In a scissor lift, a shaft joins the arms at each middle pivot. It should turn only in the lined bushes of the inner arms. In the outer arms its bores are bare steel, so the shaft must be locked to one outer arm.

- Shaft: 29.97 mm in diameter, with a flat 11 mm from its axis where it leaves the arm.
- Arm: flat outer face, at least 28 mm to each side of its centre line, with an M8 thread 45 mm from the shaft's axis.
- A washer 37 mm across, under the shaft's nut, sits 6.75 mm off the arm's face. It must not be clamped against this part.
- Pivot load 38 kN; bush friction 0.1.
- Dry, indoors. Two per lift, 120 a year.

Friction tries to turn the shaft with 38 kN x 0.1 x 15 mm = 57 N m. The M8 screw, 45 mm away, holds that with 1.3 kN. The flat is about 10 mm to each side of its middle, so its edge presses with some 5.7 kN. That calls for S355 and as much thickness as fits.

The plate is 6 mm thick, which leaves 0.75 mm of play under the washer. The eye is 30.4 mm with a flat at 11.2 mm. It slides on by hand and lets the shaft rock by only a degree or two.

Outside, a 21 mm radius round the eye tapers to 11 mm round the screw. About 6 mm of metal is left beside each hole, and the plate stays within the arm. The strip that forms the flat ends 12 mm to each side of its middle. The flat in the eye needs 10.3 mm; with a strip as wide as the shaft, 15 mm to each side, the corner away from the screw would jut 0.9 mm out of the 21 mm radius. Everything lies in one plane, so it's a laser-cut blank, tumbled to break its edges and blackened.

The model, in CadQuery:

```python
"""Shaft keeper. Screwed to an outer arm, so that the mid shaft turns only in its bushes."""

import math
import cadquery as cq

CLEAR = {3: 3.4, 4: 4.5, 5: 5.5, 6: 6.6, 8: 9, 10: 11}  # clearance holes, ISO 273
PIN_D = 30
KEEPER_PLAY = 0.4
SHAFT_KEEPER = dict(eye=21, tail=11, screw=45, thick=6, flat=11)  # on a flat at each mid shaft's far end


def sin(degrees):
    return math.sin(math.radians(degrees))


def cos(degrees):
    return math.cos(math.radians(degrees))


eye, tail, screw, thick, flat = SHAFT_KEEPER.values()
taper = math.degrees(math.asin((eye - tail) / screw))
upper = [(x + r * sin(taper), r * cos(taper)) for x, r in ((screw, tail), (0, eye))]
lower = [(x, -y) for x, y in upper]

bore_r = (PIN_D + KEEPER_PLAY) / 2
flat_y = flat + KEEPER_PLAY / 2
flat_x = math.sqrt(bore_r**2 - flat_y**2)  # half the width of the flat in the bore

keeper = (
    cq.Workplane("XY")
    # eye and tail, joined by their tangents
    .moveTo(*upper[1])
    .lineTo(*upper[0])
    .threePointArc((screw + tail, 0), lower[0])
    .lineTo(*lower[1])
    .threePointArc((-eye, 0), upper[1])
    .close()
    # bore with its flat
    .moveTo(-flat_x, flat_y)
    .threePointArc((0, -bore_r), (flat_x, flat_y))
    .close()
    # screw hole
    .moveTo(screw, 0)
    .circle(CLEAR[8] / 2)
    .extrude(thick)
)

result = keeper
```
